At four places a drone's leg meets its skid, and each joint is closed from two halves. Design the half. The skid is a 20 mm tube, the leg a 22 mm tube square to it, both with 1 mm walls. The leg starts 10.5 mm from the skid's axis. Square to the plane of both tubes, the leg has a 4.5 mm cross-hole 46 mm from the skid's axis, and the skid has 4.5 mm holes 30 mm either side of the leg.

The skid's axis runs 16 mm above the ground and the leg leans 17.5°. The joint must not touch the ground. It must hold the skid against sliding and turning when 27 kg lands on the four legs at 1 m/s. Mud, chemicals and stones are normal. 1,200 halves a year.

If the joint is split in the plane of both tubes, the two halves can be identical. All 1,200 then come from one injection mould, which pays for itself, and every seat opens straight out of it. Glass-filled nylon is tough and does not corrode.

The tube walls and gussets are 3 mm thick. The skid's seat is 92 mm long and the leg's reaches 64 mm up; gussets between them take the bending of a landing. Each half stops 0.3 mm short of the joint plane, so the bolts squeeze the tubes before the faces meet.

Two M4 bolts clamp the gussets. A third goes through the leg's own cross-hole, on a boss. Tapered pegs, 2.5 mm high, enter the skid's holes and keep it from sliding or turning. The outside is 13 mm in radius round the skid, which leaves 3 mm to the ground.

The part in FreeCAD (millimetres):

```python
"""Tee half."""

import FreeCAD as App
import Part
from FreeCAD import Vector

CLEAR = {3: 3.4, 4: 4.5}
SKID_D = 20
LEG_D = 22
TEE_L, TEE_H, TEE_WALL, TEE_GAP, TEE_BOLTS, TEE_LEG_BOLT = 92, 64, 3, 0.3, [(-21, 20), (21, 20)], 46
TEE_PEG_X = 30
TEE_PEG_D = 4
TEE_PEG_L = 2.5
TEE_BALL_Y = 2  # the leg's branch ends in a ball centred this far above the skid's axis, so that it reaches no lower than the wall round the skid
SIDES = (1, -1)
TEE_BOSS_Z = LEG_D / 2 + TEE_WALL + 0.5


def tee_rods(skid_r, skid_l, leg_r, leg_l):
    """A rod along x, and one along y with a ball end."""
    ball = Vector(0, TEE_BALL_Y, 0)
    along_y = Vector(0, 1, 0)
    return [
        Part.makeCylinder(skid_r, skid_l, Vector(0, 0, -skid_l / 2)).rotated(Vector(0, 0, 0), Vector(0, 1, 0), 90),
        Part.makeCylinder(leg_r, leg_l, ball, along_y),
        Part.makeSphere(leg_r, ball, along_y, -90, 0, 360),
    ]


def tee_seats():
    """The skid (along x) and the leg (along y) as they lie in a tee."""
    skid, leg, ball = tee_rods(SKID_D / 2, TEE_L + 20, LEG_D / 2, TEE_H + 10)
    seats = skid.multiFuse([leg, ball]).removeSplitter()
    peg_z = SKID_D / 2 - TEE_PEG_L
    pegs = [Part.makeCone(TEE_PEG_D / 2 - 0.3, TEE_PEG_D / 2, TEE_PEG_L + 0.5, Vector(s * TEE_PEG_X, 0, peg_z)) for s in SIDES]
    return seats.cut(pegs)


skid, leg, ball = tee_rods(SKID_D / 2 + TEE_WALL, TEE_L, LEG_D / 2 + TEE_WALL, TEE_H - TEE_BALL_Y)

# gussets
points = [
    (1 - TEE_L / 2, 0),
    (TEE_L / 2 - 1, 0),
    (TEE_L / 2 - 7, SKID_D / 2 + TEE_WALL),
    (LEG_D / 2, TEE_H - 12),
    (-LEG_D / 2, TEE_H - 12),
    (7 - TEE_L / 2, SKID_D / 2 + TEE_WALL),
]
outline = Part.makePolygon([Vector(x, y, 0) for x, y in points + points[:1]])
gussets = Part.Face(outline).extrude(Vector(0, 0, TEE_GAP + TEE_WALL))

boss = Part.makeCone(6, 5, TEE_BOSS_Z, Vector(0, TEE_LEG_BOLT, 0))

tee = skid.multiFuse([leg, ball, gussets, boss]).removeSplitter()
tee = tee.common(Part.makeBox(TEE_L + 20, TEE_H + 40, TEE_BOSS_Z + 10, Vector(-TEE_L / 2 - 10, -20, TEE_GAP)))
tee = tee.cut(tee_seats())
holes = [Part.makeCylinder(CLEAR[4] / 2, TEE_BOSS_Z + 2, Vector(x, y, -1)) for x, y in TEE_BOLTS + [(0, TEE_LEG_BOLT)]]
tee = tee.cut(holes)

result = tee.removeSplitter()
Part.show(result)
```
